In this press cylinder a 63 mm piston turns oil pressure into pressing force. You are designing the barrel it runs in.

The barrel stands between two heads. Each has a spigot, 62.96 mm across and 10 mm long, that enters the barrel and carries a 58 x 3 O-ring at half its length. The piston is 45 mm high, travels 100 mm, and stops against the spigots' ends. Two polyurethane cups and a wear band slide on the bore, up to ten cycles a minute, all day.

Oil above the piston reaches 112 bar, and air below it 7 bar. Four tie rods outside clamp the heads onto the barrel's ends with about 70 kN, and leave a space 94 mm across for it. The outside meets damp workshop air. Yearly need: 300 pieces.

Length follows from what goes inside: 10 + 100 + 45 + 10 = 165 mm.

I start from seamless S355 pipe, 2 1/2 inch schedule 80, which is 73 mm outside with a 7 mm wall. Boring takes 2 mm a side, enough to clean up, and leaves 5 mm. At 112 bar the wall sees 11.2 x 63 / (2 x 5) = 71 N/mm2, well within S355.

Both mouths are opened by a 20 degree taper, 2 mm long, to 64.5 mm. The O-rings measure 64 mm on their spigots, so they slide in without being cut. The tapers end before the O-rings, so oil pressure acts only on the full wall. They do narrow the end faces, which carry the clamp at 70,000 / 922 = 76 N/mm2.

The bore is honed for the sliding cups. The outside is zinc plated, 8 µm thick and passivated, with the bore plugged in the bath. A copper coat wouldn't be enough against rust in damp air: copper is nobler than steel, so the steel rusts all the faster wherever the coat has a pore or a scratch. Zinc is less noble, and protects the steel there.

CAD program (CadQuery, mm):

```python
"""Working barrel, zinc plated and passivated outside; the bore stays bare."""

import math
import cadquery as cq

WORK_BARREL_L = 165
WORK_BORE, WORK_BARREL_D = 63, 73
BARREL_LEAD = 2
LEAD_ANGLE = 20


def lead_width(length):
    """How much a seal's lead-in of this length opens, a side."""
    return length * math.tan(math.radians(LEAD_ANGLE))


def barrel_inside(inner, length):
    """A barrel's bore in (radius, z), with a lead-in for the seals at each end."""
    r = inner / 2
    mouth = r + lead_width(BARREL_LEAD)
    return [(mouth, 0), (r, BARREL_LEAD), (r, length - BARREL_LEAD), (mouth, length)]


inner = WORK_BORE
outer = WORK_BARREL_D
length = WORK_BARREL_L

result = (
    cq.Workplane("XZ")
    .polyline([(outer / 2, 0), (outer / 2, length), *reversed(barrel_inside(inner, length))])
    .close()
    .revolve(360, (0, 0, 0), (0, 1, 0))
)
```
